Holds a robot's battery pack down on the chassis plate. Pins under the pack already stop it sliding.

Datum: the plate's top, under the middle of the pack's width, mm.
- Pack: 1.8 kg, plastic lid, 96.8 wide, top at 79. The lid must not be pressed at a point.
- M4 threads in the plate at ±60.4. They stand 17 off the middle of the pack's length, and 77 from the nearer end of its flat base.
- A foam pad, 80 x 16 and 2 thick, goes between this part and the lid, squeezed to 1.6.
- Load: the robot is carried by hand, sometimes on its side or upside down, and set down hard. Take 5 g, or 90 N upward.
- The pack is changed as a unit, with a hex key from above.
- Cables pass close by, so no sharp edges.
- 4,000 a year.

The 90 N bends the span over the lid, so I start there. The strap stands 17 mm off the pack's middle, so a pack that lifts also props its nearer end on the plate, and that adds 90 x 17 / 77 = 20 N. With these 110 N spread along the 80 mm pad and the legs 101 mm apart, the moment is 55 x 50.4 − 55 x 20 = 1,670 Nmm. A strip 20 x 2 mm then sees about 125 MPa, even if the legs give no help. Mild steel DC01 yields at 140 MPa or more, so it bears that, and it bends well.

Four bends make a hat: two feet, two legs and a flat top. It is laser cut and folded, feet first, which needs no press tool of its own. The legs pass the lid with 1 mm to spare on each side, so the pack drops in and the strap follows from above.

The underside stands 80.6 mm above the plate, which squeezes the foam by 0.4 mm. The edges are deburred before powder coating, because the coat draws thin over sharp ones and cables pass close by.

CAD program (build123d, mm):

```python
"""Battery strap. Z = 0 lies 18 mm below the plate's top, on which the feet stand."""

from build123d import *

PLATE_Z = 15
PLATE_T = 3
CELL = (18, 70, 62)
CRADLE_T = 2
CRADLE_H = 63
CELL_PLAY = 0.4
BAY_W = 20
LID_H = 16
STRAP_T = 2
STRAP_W = 20
PAD_GAP = 1.6
M4_FREE = 4.5
PLATE_TOP = PLATE_Z + PLATE_T
LID_Z = PLATE_TOP + CRADLE_H
RIM_OUT = CELL_PLAY + CRADLE_T + 1
LID_HALF = (CELL[1] + BAY_W) / 2 + RIM_OUT
STRAP_LEG, STRAP_SCREW = LID_HALF + 2, LID_HALF + 12


def hat(leg_x, end_x, foot_z, top_z):
    return [(-end_x, foot_z), (-leg_x, foot_z), (-leg_x, top_z), (leg_x, top_z), (leg_x, foot_z), (end_x, foot_z)]


STRAP_LINE = hat(STRAP_LEG, STRAP_SCREW + 7, PLATE_TOP + STRAP_T / 2, LID_Z + LID_H + PAD_GAP + STRAP_T / 2)
FAR = 700


def bent(line, t):
    """The section of a strip bent along a middle line, with an inside radius of one thickness."""
    points = [Vector(*p) for p in line]
    lefts = [Vector(a.Y - b.Y, b.X - a.X).normalized() for a, b in zip(points, points[1:])]
    mitres = [lefts[0], *[(a + b) / (1 + a.dot(b)) for a, b in zip(lefts, lefts[1:])], lefts[-1]]
    with BuildSketch() as section:
        Polygon(*[p - m * t / 2 for p, m in zip(points, mitres)], *[p + m * t / 2 for p, m in zip(points, mitres)][::-1], align=None)
        for p, m, a, b in zip(points[1:], mitres[1:], lefts, lefts[1:]):
            inward = m * (t / 2 if a.cross(b).Z > 0 else -t / 2)
            fillet(section.vertices().sort_by_distance(p + inward)[0], t)
            fillet(section.vertices().sort_by_distance(p - inward)[0], 2 * t)
    return section.sketch


with BuildPart() as strap:
    extrude(Plane.XZ * bent(STRAP_LINE, STRAP_T), STRAP_W / 2, both=True)
    with GridLocations(2 * STRAP_SCREW, 0, 2, 1):
        Hole(M4_FREE / 2, FAR)

result = strap.part
```
